The waist joint of an underwater arm, a can 124 mm across, stands in a tower that is open at the front. Four of these parts a year, two for each tower, are to shield the can's flanks from stones while leaving at least 70 mm open in the middle, so that silt washes out. Measured from the can's axis, the tower's side plates are centred 91 mm to each side. Their front edges, 12 mm wide and 106 mm high, lie 72 mm ahead. Each edge has two M6 threads, 82 mm apart and centred in its height. The tower's base plate and top plate, 106 mm apart, reach 90 and 80 mm ahead of the axis, so the part stands between them. The part may stand up to 18 mm ahead of the edge, screw heads included. It carries no working load, only knocks, in sea water.

A flat guard is enough, since only knocks reach it. I mill it from 6061 plate, 8 mm thick. With the M6 heads on top it stands 14 mm ahead of the edge, inside the 18 mm allowed.

It is 57 mm wide: 12 mm lie on the side plate's edge, and 45 mm reach inward in front of the can. The pair leaves 80 mm open in the middle. The back face is 10 mm ahead of the can, so a bent guard doesn't touch it at once. At 106 mm it would cover the edge's full height, but that is also the whole gap between base plate and top plate. A guard milled a tenth too high would hold the top plate off the side plates. So it is 104 mm high, with the holes centred, which leaves 1 mm at each end.

Two plain 6.6 mm holes, 82 mm apart, take the screws. The part has no hand, so the same piece turned round serves the other side. Tumbling breaks its edges for the hands that clean the tower.

The part in build123d (millimetres):

```python
"""Tower post: the guard on a side plate's front edge. The origin is the middle of that edge; z points ahead, y up, and -x inward, in front of the can."""

from build123d import *

TOWER_T = 12
TOWER_H = 106
POST_T, POST_REACH, POST_PITCH = 8, 45, 82  # the tower's front posts
POST_GAP = 1  # at each end, to the base plate and the top plate
CLEAR = {2.5: 2.9, 3: 3.4, 4: 4.5, 5: 5.5, 6: 6.6, 8: 9, 10: 11}
ON = (Align.CENTER, Align.CENTER, Align.MIN)
UNDER = (Align.CENTER, Align.CENTER, Align.MAX)


def top(z):
    return Plane.XY.offset(z)


def drill(face, spots, d, depth):
    with Locations(face):
        with Locations(*spots):
            Cylinder(d / 2, depth, align=UNDER, mode=Mode.SUBTRACT)


POST_SCREWS = [(0, s * POST_PITCH / 2) for s in (-1, 1)]

with BuildPart() as post:
    with Locations((-POST_REACH / 2, 0)):
        Box(POST_REACH + TOWER_T, TOWER_H - 2 * POST_GAP, POST_T, align=ON)
    drill(top(POST_T), POST_SCREWS, CLEAR[6], POST_T)

result = post.part
```
